Please design the long body of an ionizer bar. Measure x from mid-length, y back from the outer nose face, z from the centreline.

A 1.6 mm circuit board, 552.8 mm long, slides in endways. Its edges lie at y = 11.8 and 55.8, its underside at z = -6.6. Lamps on it reach z = 15.7. They need openings at (-25, 48) and (15, 48), and a trimmer needs one at (-61, 26), all on the upper side. Four 10 mm bushes bear inside the nose at x = ±100 and ±200; 7 mm threads pass through to them.

Caps slip over the last 8 mm of each end, at x = ±278, and take 2.2 mm screws through the back at x = ±274, z = ±11.5.

Stay within 40 x 65 mm. The bar hangs on screws 580 mm apart and gets a 100 N pull at the middle, toward the nose. It hangs in clean air and needs flame class V-0. We build 3,000 a year.

Everything inside slides in endways, so one constant section does the job: an ABS V0 extrusion, sawn to 556 mm and drilled.

The lamps set the thickness. At 36 mm outside with a 1.5 mm wall, they clear the inner face by 0.8 mm. A depth of 58 mm leaves 0.7 mm behind the board for scatter. The board's back edge runs in a 2.2 mm groove between two 1.2 mm lips, and its front edge lies on a 1.2 mm rail.

The flanks slope in to a 15.5 mm nose with a flat seat for the bushes. The nose holes are 8 mm, so each 7 mm thread floats 0.5 mm each way and takes up errors of pitch.

The pull gives 50 N x 190 mm at the inner nose holes. With the flanks ignored, that is 168 N on 8.5 mm², or 20 MPa, about half of what ABS stands. There are no vents: besides the nose and screw holes, only the three 3.2 mm openings.

The part in FreeCAD (millimetres):

```python
"""Housing. The board's back edge runs in a groove and its front edge lies on a rail; the nose is free for the bushes."""

import math

import FreeCAD as App
import Part
from FreeCAD import Vector

LENGTH, DEPTH, THICK = 556, 58, 36
NOSE, SLOPE, BLEND_R, CORNER_R = 15.5, 20, 30, 2
WALL, INNER_R = 1.5, 0.8
RIB, RIB_R, LIP, GROOVE_PLAY, RAIL_Y = 1.2, 0.4, 3, 0.6, 13.5  # the board's groove and rail
PAIR_X, PAIR_PITCH = 150, 100
LAMPS, TRIMMER, OPENING_D = [(-25, 48), (15, 48)], (-61, 26), 3.2
NOSE_HOLE_D = 8  # a shroud's thread floats 0.5 each way in it
SCREW_HOLE = 2.4
CAP_WALL = 2
BOSS_PITCH = 23
SCREW_IN = 6
BOARD_T = 1.6
BOARD_DROP = 5
END_X = LENGTH / 2 + CAP_WALL
EMITTER_X = [side * PAIR_X + k * PAIR_PITCH / 2 for side in (-1, 1) for k in (-1, 1)]
CAP_SCREWS = [(side * (END_X - SCREW_IN), k * BOSS_PITCH / 2) for side in (-1, 1) for k in (-1, 1)]


def rounded(corners, radii):
    """A face at the bar's left end, from (y, z) corners and their radii."""
    points = [Vector(-LENGTH / 2, y, z) for y, z in corners]
    arcs = []
    for i, (point, radius) in enumerate(zip(points, radii)):
        back = (points[i - 1] - point).normalize()
        ahead = (points[(i + 1) % len(points)] - point).normalize()
        half_angle = back.getAngle(ahead) / 2
        reach = radius / math.tan(half_angle)
        middle = point + (back + ahead).normalize() * (radius / math.sin(half_angle) - radius)
        arcs.append((point + back * reach, middle, point + ahead * reach))
    edges = []
    for i, arc in enumerate(arcs):
        edges.append(Part.Arc(*arc).toShape())
        edges.append(Part.LineSegment(arc[2], arcs[(i + 1) % len(arcs)][0]).toShape())
    return Part.Face(Part.Wire(edges))


def profile(grow, corner):
    """The bar's tapered outline, grown all round."""
    rise = (THICK - NOSE) / 2 / SLOPE
    mitre = grow * ((1 + rise**2) ** 0.5 - rise)
    knee = SLOPE - grow + (grow - mitre) / rise
    half = [(-grow, NOSE / 2 + mitre), (knee, THICK / 2 + grow), (DEPTH + grow, THICK / 2 + grow)]
    return rounded([(y, -z) for y, z in half] + half[::-1], [corner, BLEND_R, corner] * 2)


def rib(y, z, width, height):
    """A rounded rib's section, from its low corner."""
    corners = [(y, z), (y + width, z), (y + width, z + height), (y, z + height)]
    return rounded(corners, [RIB_R] * 4)


groove, underside = BOARD_T + GROOVE_PLAY, -BOARD_DROP - BOARD_T
outside, inside = profile(0, CORNER_R), profile(-WALL, INNER_R)

# The ribs are left standing in the cavity
ribs = [rib(RAIL_Y - RIB / 2, underside - THICK / 2, RIB, THICK / 2)]
for z in (underside - RIB, underside + groove):
    ribs.append(rib(DEPTH - WALL - LIP, z, LIP + RIB, RIB))
section = outside.cut(inside.cut(ribs))
housing = section.extrude(Vector(LENGTH, 0, 0))

holes = [Part.makeCylinder(NOSE_HOLE_D / 2, WALL, Vector(x, 0, 0), Vector(0, 1, 0)) for x in EMITTER_X]
holes += [
    Part.makeCylinder(SCREW_HOLE / 2, WALL, Vector(x, DEPTH - WALL, z), Vector(0, 1, 0)) for x, z in CAP_SCREWS
]
holes += [Part.makeCylinder(OPENING_D / 2, THICK, Vector(x, y, 0)) for x, y in LAMPS + [TRIMMER]]

result = housing.cut(holes).removeSplitter()
Part.show(result)
```
